- What it does: carries the user's pull to the lever yoke of a hand hoist, and serves as the hoist's overload warning.
- Measured from the lever's pivot, the yoke's socket has a 25.2 mm bore from 10 to 101 mm, open at both ends.
- A 3 mm cross hole in the socket, 14 mm from the pivot, takes a spring pin.
- The hand pulls square to the handle, 485 mm from the pivot: 426 N at rated load with the rope on the drum's outer layer, 31 mm from its axis, and 293 N on the first layer, at 21.3 mm.
- It must not yield at 530 N. Above that it should bend visibly, and as soon as is practical, before the pieces that hold the load.
- A soft grip with a closed end goes over the outer end. With it, the reach may not exceed 600 mm.
- Truck beds, rain, mud.
- 5,000 a year.

Here the strength has a ceiling as well as a floor, so a stock tube with a known yield suits better than a stronger bar.

- **Section:** 25 x 1.5 mm tube in S355, with a section modulus of 614 mm³. Bending is greatest at the socket's mouth, 384 mm from the hand: 355 × 614 / 384 = 570 N. That is 7% above the 530 N floor, but only the outermost fibres yield there. The bend becomes plain towards 770 N, where the whole section yields (plastic modulus 830 mm³: 355 × 830 / 384). That is 1.8 times the pull at rated load on the outer layer of rope, but 2.6 times on the first (770 / 293), so the pieces that hold the load must stand more than 2.6 times rated load. Tube stronger than its grade would bend later, so incoming batches need checking.
- **Length:** 531 mm, from 10 to 541 mm off the pivot, which leaves room for the grip's end within 600 mm.
- **Pin hole:** 3 mm, 4 mm from the inner end. Bending is near zero there, so the hole does not move the weak point.
- **Making:** sawn, drilled, chamfered inside the inner end, phosphated and oiled, since bare phosphate soon rusts in rain. The outer 119 mm is then wiped clean with solvent, as the stretched grip would slip on oil.

The model, in FreeCAD:

```python
"""Handle, along +Z from its inner end, which lies 10 mm from the lever's pivot."""

import FreeCAD as App
import Part
from FreeCAD import Vector

END_CHAMFER = 0.5
TUBE_D, TUBE_L = 25, 531
TUBE_WALL = 1.5
HANDLE_PIN_D = 3
HANDLE_PIN_X = 4

bore_r = TUBE_D / 2 - TUBE_WALL
tube = Part.makeCylinder(TUBE_D / 2, TUBE_L).cut(Part.makeCylinder(bore_r, TUBE_L))
tube = tube.cut(Part.makeCone(bore_r + END_CHAMFER, bore_r, END_CHAMFER))

pin_hole = Part.makeCylinder(
    HANDLE_PIN_D / 2, 2 * TUBE_D, Vector(0, -TUBE_D, HANDLE_PIN_X), Vector(0, 1, 0)
)

result = tube.cut(pin_hole)
Part.show(result)
```
